In the foot of a hand dispenser, a syringe tip's flange, 24 mm across and 3 mm thick, slides from the front into a groove that narrows with the mould's draft, from 4.45 mm high at 7 mm in front of the axis to 4.26 mm at 11 mm behind it. The spring must press it onto the lower ledge with about 20 N, some 3 mm behind the axis, and click into a dish in its top, 19.4 mm across and 0.3 mm deep. It bears on the upper ledge, which has a 12 mm wide opening on the axis, open to the front; a piston 9 mm across enters there with the tip. It is to be held without tools by windows in the side walls, whose inner faces are 12.2 mm from the axis; the windows reach from the lower ledge to 5.5 mm above it and 2.75 mm to front and back of the axis. From 0.5 mm behind the axis backward, a shoulder on each side wall, some 3.2 mm above the lower ledge, leaves the spring a width of 18.7 mm; the shoulders' front faces keep it from sliding back when a tip lifts it. Tips are changed many times a day, and 20,000 springs are needed a year.

Only about 1.4 mm is left above the flange, which suits a bowed leaf better than coils. A horseshoe lets the piston in between its legs, 9.8 mm apart.

Feet and crown bear on the upper ledge, and the bend between them presses on the flange. Each leg is 4.3 mm wide and 0.3 mm thick, with spans of 10.3 and 8.3 mm. A seated tip lifts the bend by 0.7 mm: 0.7 × 3 × 190,000 × 0.0097 × 18.6 / (10.3² × 8.3²) gives 10 N per leg, 20 N in all. Passing the rim adds 0.3 mm and brings the stress to about 1,000 MPa, so the strip is hard 301.

The part is blanked and then formed. Bends have an inside radius of 1.2 mm, four thicknesses. The crown's bend and those of the two side tabs run at right angles, so the blank lies at 45 degrees to the grain. The tabs span 25.5 mm and catch in the windows.

CAD program (build123d, mm):

```python
"""Flange spring. Legs on XY, toward -Y, the front; the crown is bent up, and the tabs down.

The origin is where the bend begins. With no tip in, it lies 2.7 mm behind the tip's axis and 2 mm above the lower
ledge, and the legs rise toward the front by 12 degrees."""

from build123d import *

LEAF_T = 0.3
LEAF_R = 1.2
LEAF_BEND = 25.5
LEG_Y, LEG_L, BACK_L, CROWN_W, TAB_Y, TAB_SPAN, TAB_L = (4.9, 9.2), 10.3, 8.3, 1.5, 11.25, (-4.8, -2.4), 1.3
LEAF_FRONT = [(LEG_Y[0], 0), (LEG_Y[0], -LEG_L), (LEG_Y[1], -LEG_L), (LEG_Y[1], TAB_SPAN[0]), (TAB_Y, TAB_SPAN[0]),
              (TAB_Y, TAB_SPAN[1]), (LEG_Y[1], TAB_SPAN[1]), (LEG_Y[1], 0)]  # one half, before the bend
LEAF_BACK = [(LEG_Y[1], 0), (LEG_Y[1], BACK_L - 3.2), (LEG_Y[1] - 3.2, BACK_L), (0, BACK_L), (0, BACK_L - CROWN_W),
             (LEG_Y[0] - 0.5, BACK_L - CROWN_W), (LEG_Y[0], BACK_L - CROWN_W - 0.5), (LEG_Y[0], 0)]  # and behind it

middle, bend = LEAF_T / 2, LEAF_R + LEAF_T / 2
with BuildPart() as spring:
    with BuildSketch():
        Polygon(*LEAF_FRONT, align=None)
    with BuildSketch(Pos(0, 0, middle + bend) * Rot(LEAF_BEND, 0, 0) * Pos(0, 0, -middle - bend)):
        Polygon(*LEAF_BACK, align=None)
    extrude(amount=LEAF_T)
    with BuildSketch(Plane.YZ.offset(LEG_Y[0])):
        with BuildLine():
            JernArc((0, middle), (1, 0), bend, LEAF_BEND)
        trace(line_width=LEAF_T)
    extrude(amount=LEG_Y[1] - LEG_Y[0], dir=(1, 0, 0))
    with BuildSketch(Plane.XZ.offset(-TAB_SPAN[0])):
        with BuildLine():
            arc = JernArc((TAB_Y, middle), (1, 0), bend, -90)
            PolarLine(arc @ 1, TAB_L, direction=arc % 1)
        trace(line_width=LEAF_T)
    extrude(amount=TAB_SPAN[1] - TAB_SPAN[0], dir=(0, 1, 0))
    mirror(about=Plane.YZ)

result = spring.part
```
